Each end of a robot's upper-arm tube is joined to a joint housing by one of these. Distances are from the housing's coupling face.
- Housing: a 5 mm high rim, 111 mm inside and 116 mm outside, round the face. M4 threads 10.5 mm deep on a 100 mm circle, every 30° from 15°. A 3.2 mm slot in the rim at 0° takes an M3 locating screw, centred 2.2 mm above the face.
- Tube: 78 mm bore. Its end is turned to 82.9 mm from 0.2 to 24 mm, and to 85.9 mm from there to 31 mm; the step sets the arm's length.
- Load: 311 N m in bending or in twist.
- Assembly: the tube is already in place when the part is fastened to the housing, so tools reach it only from the tube's side.
- Room: the forearm passes 84 mm from the axis.
- Needed: 4,000 a year.

All the load passes from a thin tube to a ring of screws, through a part that is round everywhere else. I turn it from thick 6061-T6 tube and anodise it.

A 110.9 mm spigot centres it in the rim. The stepped bore, 83 and then 86 mm, gives the tube its shoulder at 24 mm and leaves a thin gap for adhesive. Four radial 3 mm pin holes cross the spigot 3 mm from the face. If the bond failed, each pin would carry 311 N m / (4 × 41.5 mm) = 1.9 kN, and the housing's rim covers the holes, so the pins cannot work outward.

The pins take the 45°, 135°, 225° and 315° places, which leaves eight for screws. Their counterbores open toward the tube and leave 8 mm under the heads. In bending the most loaded screw sees about 1.6 kN. Beyond the rim the outside curves down to the tube.

CAD program (OpenSCAD, mm):

```openscad
// Collar.

$fn = 192;
eps = 0.01;

PITCH = 0.5;  // of the locating screw's M3 thread
CLEAR = 4.5;  // for an M4 coupling screw
EASY = 0.05;
EDGE_BREAK = 0.3;  // of cut edges that a hand meets
RIM_DEPTH = 5;  // of the rim that centres a flange
KEY_HEIGHT = 2.2;
KEY_DEPTH = 7;

branch_r = 58;
spigot_r = 55.5;
bolt = 4;
bolt_r = 50;

ARM_R = 43;
ARM_SPIGOT_R = 41.5;
LINK_PIN = 3;  // spring pins, which clock the links' ends and carry their torque
LINK_PIN_LENGTH = 16;
ARM_PIN_Z = 3;  // under the housing's rim
ARM_PIN_ANGLES = [45, 135, 225, 315];
COLLAR_HEIGHT = 31;
COLLAR_MOUTH = 7;
COLLAR_GRIP = 8;
COLLAR_ANGLES = [15, 75, 105, 165, 195, 255, 285, 345];

function unit(v) = v / norm(v);

// The arc of radius r that rounds corner p, on the way from a to b.
function rounded(a, p, b, r, steps = 24) =
    let (
        u = unit(a - p),
        v = unit(b - p),
        half = acos(u * v) / 2,
        centre = p + unit(u + v) * r / sin(half),
        from = p + u * r / tan(half) - centre,
        to = p + v * r / tan(half) - centre,
        start = atan2(from[1], from[0]),
        end = atan2(to[1], to[0])
    )
    [for (i = [0:steps])
        let (angle = start + (end - start) * i / steps)
        centre + r * [cos(angle), sin(angle)]];

// Places round the z axis.
module circle_of(r, angles, z = 0) {
    for (a = angles)
        rotate([0, 0, a]) translate([r, 0, z]) children();
}

// A blind tapped hole from z = 0 downward, with its core hole and drill point.
module tapped(d, depth) {
    core = (d - PITCH) / 2;
    end = depth + 2 * PITCH;  // how deep the tap drill's full diameter goes
    rotate_extrude()
        polygon([
            [0, eps], [0, -end - core * tan(20)], [core, -end],
            [core, -depth], [d / 2, -depth], [d / 2, eps]
        ]);
}

// From the coupling face: spigot, rounded shoulder, and the stepped socket for the tube.
module collar_section() {
    seat = COLLAR_HEIGHT - COLLAR_MOUTH;
    spigot = spigot_r - EASY;
    shoulder = RIM_DEPTH + 0.2;
    chamfer = 0.5;
    socket_chamfer = 0.4;

    low = [branch_r, shoulder];
    bend = [branch_r, 17];
    neck = [ARM_R + 4.5, COLLAR_HEIGHT - 4.5];
    top = [ARM_R + 2.5, COLLAR_HEIGHT];

    polygon(concat(
        [
            [ARM_SPIGOT_R, 0],
            [spigot - chamfer, 0],
            [spigot, chamfer],
            [spigot, shoulder],
            [branch_r - EDGE_BREAK, shoulder],
            [branch_r, shoulder + EDGE_BREAK]
        ],
        rounded(low, bend, neck, 14),
        rounded(bend, neck, top, 6),
        [
            top,
            [ARM_R + socket_chamfer, COLLAR_HEIGHT],
            [ARM_R, COLLAR_HEIGHT - socket_chamfer],
            [ARM_R, seat],
            [ARM_SPIGOT_R + socket_chamfer, seat],
            [ARM_SPIGOT_R, seat - socket_chamfer]
        ]
    ));
}

difference() {
    rotate_extrude() collar_section();

    // coupling screws, with their heads' counterbores
    circle_of(bolt_r, COLLAR_ANGLES) {
        translate([0, 0, -eps])
            cylinder(d = CLEAR, h = COLLAR_GRIP + 2 * eps, $fn = 96);
        translate([0, 0, COLLAR_GRIP])
            cylinder(r = bolt, h = COLLAR_HEIGHT - COLLAR_GRIP + eps, $fn = 96);
    }

    // pins through the collar and the tube's end
    circle_of(bolt_r, ARM_PIN_ANGLES, ARM_PIN_Z)
        rotate([0, 90, 0])
            cylinder(d = LINK_PIN, h = 2 * LINK_PIN_LENGTH, center = true, $fn = 96);

    // locating screw
    translate([spigot_r, 0, KEY_HEIGHT])
        rotate([0, 90, 0])
            tapped(3, KEY_DEPTH, $fn = 96);
}
```
